The battery of a small underwater vehicle lies in a tube 89 mm across, on two supports that stand on the plastic floor. This is the lower half of one; a strap closes it from above.

1. The tube's axis is 51 mm above the floor. A 1.5 mm rubber liner lies between and is to be squeezed by 0.2 mm.
2. Two M4 strap screws come down 51.5 mm either side of the axis. The strap ends 0.5 mm above the axis.
3. Two M4 screws come up through the floor 32 mm either side, and stand 8 mm proud of it.
4. A 4.7 mm lamp cable runs along the floor on each side, 44 mm out, and must pass.
5. Beyond 62 mm either side the floor is open for thruster jets; keep that way free.
6. Filled, the tube weighs 3.2 kg; a 3 g knock gives 47 N per support.
7. In sea water on every dive. 80 a year.

At 47 N the support needs no metal. PVC neither corrodes nor swells, and takes an M4 thread directly, so no inserts are needed. Each thread is 10 mm deep, two and a half diameters. The block is milled from 20 mm plate.

It is 114 mm wide, which leaves 3.5 mm outside the strap threads and stays 5 mm short of each opening in the floor. The bore has a radius of 44.5 + 1.5 - 0.2 = 45.8 mm, and 5.2 mm of material remains under the tube.

The upper faces stop 0.5 mm below the axis. With the strap's 0.5 mm that makes a 1 mm gap, so the screws always pull on the liner and never just close plastic on plastic.

Each lower corner is cut away, 17 mm wide and 8 mm high, for the lamp cable. The foot between is 80 mm wide and keeps 6 mm of material outside the floor screws' threads.

CAD program (CadQuery, mm):

```python
"""Battery saddle. The origin is on the tube's axis; z runs along the tube, and +y points down to the floor."""

import cadquery as cq

SIDES = (-1, 1)
PANEL = 12
FLOOR_Z = 4
FLOOR_TOP = FLOOR_Z + PANEL
KEEL_X = 44
POD = dict(od=89, bore=76, seat=77, length=260, throat=64, bolts=82, face=68, locks=(0, 180), pries=(30, 210))
POD_Z = 67
LINER_T = 1.5
LINER_SQUEEZE = 0.2
SADDLE_W = 114
SADDLE_T = 20
STRAP_SCREW_X = 51.5
SADDLE_SCREW_X = 32
SADDLE_H = POD_Z - FLOOR_TOP
SADDLE_NOTCH = 8
SADDLE_GAP = 1
SADDLE_TAP = 10

# ways for the lamp cables
notches = (
    cq.Workplane("XY")
    .pushPoints([(s * SADDLE_W / 2, SADDLE_H) for s in SIDES])
    .rect(SADDLE_W - 2 * KEEL_X + SADDLE_NOTCH, 2 * SADDLE_NOTCH)
    .extrude(SADDLE_T, both=True)
    .edges("|Z")
    .fillet(SADDLE_NOTCH / 2)
)

tube = cq.Workplane("XY").circle(POD["od"] / 2 + LINER_T - LINER_SQUEEZE).extrude(SADDLE_T, both=True)

saddle = (
    cq.Workplane("XY")
    .center(0, (SADDLE_H + SADDLE_GAP / 2) / 2)
    .rect(SADDLE_W, SADDLE_H - SADDLE_GAP / 2)
    .extrude(SADDLE_T / 2, both=True)
    .cut(tube)
    .cut(notches)
    .copyWorkplane(cq.Workplane("XZ", origin=(0, SADDLE_GAP / 2, 0)))
    .pushPoints([(s * STRAP_SCREW_X, 0) for s in SIDES])
    .hole(4, SADDLE_TAP)
    .copyWorkplane(cq.Workplane("ZX", origin=(0, SADDLE_H, 0)))
    .pushPoints([(0, s * SADDLE_SCREW_X) for s in SIDES])
    .hole(4, SADDLE_TAP)
)

result = saddle
```
